Background: when a short circuit occurs, a small solenoid pulls a plunger down onto a fixed core, and a rod on the plunger pushes a contact open. This is the fixed core.

Heights are along the axis, from the upper face of the lower yoke plate.

- The core stands on that plate, which has a 2.6 mm hole on the axis.
- A guide tube, 8.5 mm inside and 9.5 mm outside, starts at 1.2 mm. The housing keeps it from rising.
- The coil around them has a 9.7 mm bore.
- The plunger, 8.3 mm in diameter, rests with its lower face at 12.2 mm and must be stopped after 3.2 mm.
- The 2 mm push rod slides through on the axis.
- A return spring, 3.3 mm outside, surrounds the rod. It is 9 mm long with the plunger at rest and solid at about 4.6 mm.
- The plunger pulls the core upwards with about 13 N at pull-in, and harder in a larger fault.
- 180,000 a year; -25 to 55 °C.

The core closes the magnetic circuit, stops the plunger and houses its spring. Low-carbon steel carries the flux well and is soft enough to be cold headed, which forms flange and pocket without turning.

- **Flange, 9.2 x 1.2 mm.** The plunger pulls the core up as hard as the core pulls it down. The flange is wider than the tube's 8.5 mm bore, so the tube holds it on the yoke. It still fits inside the coil's 9.7 mm.
- **Body, 8.3 mm.** It fits the tube with 0.1 mm all round. Its top is at 9 mm, where the plunger has to stop.
- **Pocket, 3.6 mm wide and 5.8 mm deep.** With the plunger down, the spring is 5.8 mm long, still above its solid 4.6 mm, so steel meets steel. The pocket costs (3.6 / 8.3)² = 19 % of the section.
- **Bore, 2.4 mm.** The rod passes with 0.2 mm all round. The 3.2 mm floor around it seats the spring.

Zinc plating protects against rust.

The part in CadQuery (millimetres):

```python
"""Core."""

import cadquery as cq

CORE_L = 9
CORE_FLOOR = 3.2
PLUNGER_D = 8.3
ROD_D = 2
CORE_D = PLUNGER_D
CORE_POCKET = 3.6
CORE_BORE = ROD_D + 0.4
CORE_FLANGE = (9.2, 1.2)

core = (
    cq.Workplane("XY")
    .circle(CORE_D / 2)
    .extrude(CORE_L)
    .faces(">Z")
    .edges()
    .chamfer(0.3)
)
flange = cq.Workplane("XY").circle(CORE_FLANGE[0] / 2).extrude(CORE_FLANGE[1])

result = (
    core.union(flange)
    .faces(">Z")
    .workplane(origin=(0, 0, CORE_L))
    .cboreHole(CORE_BORE, CORE_POCKET, CORE_L - CORE_FLOOR)
)
```
